At the top of a small aircraft's fin, three carbon members come together and the rudder has its upper bearing. One fitting does all of this. The datum is the centre of the fixed post's top end.

- Fixed post: 0.8 mm round, upright.
- Hinge rod: 0.8 mm round, parallel to the post, 1.6 mm behind it and ending at the same height. It turns 25° each way and must not rise out of its bearing.
- Fin bow: a strip 0.8 mm wide and 0.4 mm thick. It passes over the post, its centre 1.11 mm above the datum, and climbs aft at 21°.
- Films on both rods end 2.1 mm below the datum.
- Behind the fitting, the rudder's front edge swings 1.6 mm from the hinge axis.
- Loads are a few hundredths of a newton. Mass matters more.
- 20 a year.

With hardly any load, the fitting can be as small as its holes allow. Printed in resin it is a block 2.2 mm thick, with its top sloped to the bow.

Two blind holes enter from below, 1.8 mm deep to the rods' ends plus 0.2 mm of room. The post's hole is 0.9 mm, to leave space for glue. The hinge rod's is 0.85 mm and is drilled to size after printing, because a printed bore is too uncertain for a bearing with 0.05 mm of play. Its closed end keeps the rod from rising. The block stops 0.3 mm above the films.

The bow lies in a groove 0.9 mm wide, open at the top and as deep as the strip is thick, so it drops in and ends flush.

The upright edges are rounded by 0.6 mm. Square rear corners would reach 1.56 mm from the hinge axis, almost touching the rudder at 1.6 mm; rounded ones reach 1.3 mm.

The part in build123d (millimetres):

```python
"""Fin tip. The origin is the centre of the fixed post's top end; x points up the post and y forward."""

from math import hypot
from build123d import *

PLAY = 0.05  # machined pieces: end play, and on the diameter running clearance or glue gap
WALL = 0.6
GLUE_GAP = 0.1
PRINT_PLAY = 0.2
TAIL_ROD_D = 0.8
BOW_W = 0.4
BOW_H = 0.8
BOW_Y = 140
POST_Y = 190
HINGE_GAP = 1.6
EYE_D, HINGE_BORE = 2.2, TAIL_ROD_D + PLAY  # the bearings are drilled to size
TAIL_BORES = ((0, TAIL_ROD_D + GLUE_GAP), (HINGE_GAP, HINGE_BORE))  # (aft of the post, diameter): a fixed rod's seat, a hinge rod's bearing
FIN_BOW_FOOT, FIN_BOW_RISE, FIN_BOW_ARCS, FIN_BOW_LEG = 1.7, 9, ((34, 50), (100, 19)), 12.5
BOW_SOCKET_TOP = 4.2
FIN_TOP = 54.3
TIP_SOCKET = 1.8


def outline(corners):
    """A face through corners (x, y) or (x, y, radius)."""
    points = [c[:2] for c in corners]
    clockwise = sum((b[0] - a[0]) * (b[1] + a[1]) for a, b in zip(points, points[1:] + points[:1])) > 0
    with BuildSketch() as sketch:
        Polygon(*(points[::-1] if clockwise else points), align=None)
        for x, y, radius in (c for c in corners if len(c) == 3):
            fillet(sketch.vertices().sort_by_distance((x, y, 0))[0], radius)
    return sketch.sketch


TAIL_CHORD = POST_Y - BOW_Y


def fin_bow_line(out=0.0, to_post=False):
    with BuildLine() as line:
        edge = Line((BOW_SOCKET_TOP + 0.3 if to_post else FIN_BOW_FOOT, TAIL_CHORD + out), (FIN_BOW_RISE, TAIL_CHORD + out))
        for radius, turn in FIN_BOW_ARCS:
            edge = JernArc(edge @ 1, edge % 1, radius + out, -turn)
        leg = (HINGE_GAP - (edge @ 1).Y) / (edge % 1).Y if to_post else FIN_BOW_LEG
        Line(edge @ 1, edge @ 1 + (edge % 1) * leg)
    return line.wire()


line = fin_bow_line()
rod_end = FIN_TOP

leg = line.edges().sort_by(Axis.X)[-1]
slope = (leg % 0).X / (leg % 0).Y
fore, aft, half = EYE_D / 2, -HINGE_GAP - EYE_D / 2, hypot(1, slope) * BOW_W / 2

def beside_bow(y, out):
    return (leg @ 0).X + slope * (y - (leg @ 0).Y) + out - rod_end, y

with BuildPart() as part:
    extrude(outline([(-TIP_SOCKET, fore), (-TIP_SOCKET, aft), beside_bow(aft, half), beside_bow(fore, half)]), amount=EYE_D / 2, both=True)
    fillet(part.edges().filter_by(Axis.X), WALL)
    extrude(outline([beside_bow(y, out) for y, out in ((fore, -half), (aft, -half), (aft, 1), (fore, 1))]), amount=(BOW_H + GLUE_GAP) / 2, both=True, mode=Mode.SUBTRACT)
    with BuildSketch(Plane.YZ.offset(-TIP_SOCKET)):
        for y, d in TAIL_BORES:
            with Locations((-y, 0)):
                Circle(d / 2)
    extrude(amount=TIP_SOCKET + PRINT_PLAY, mode=Mode.SUBTRACT)

result = part.part
```
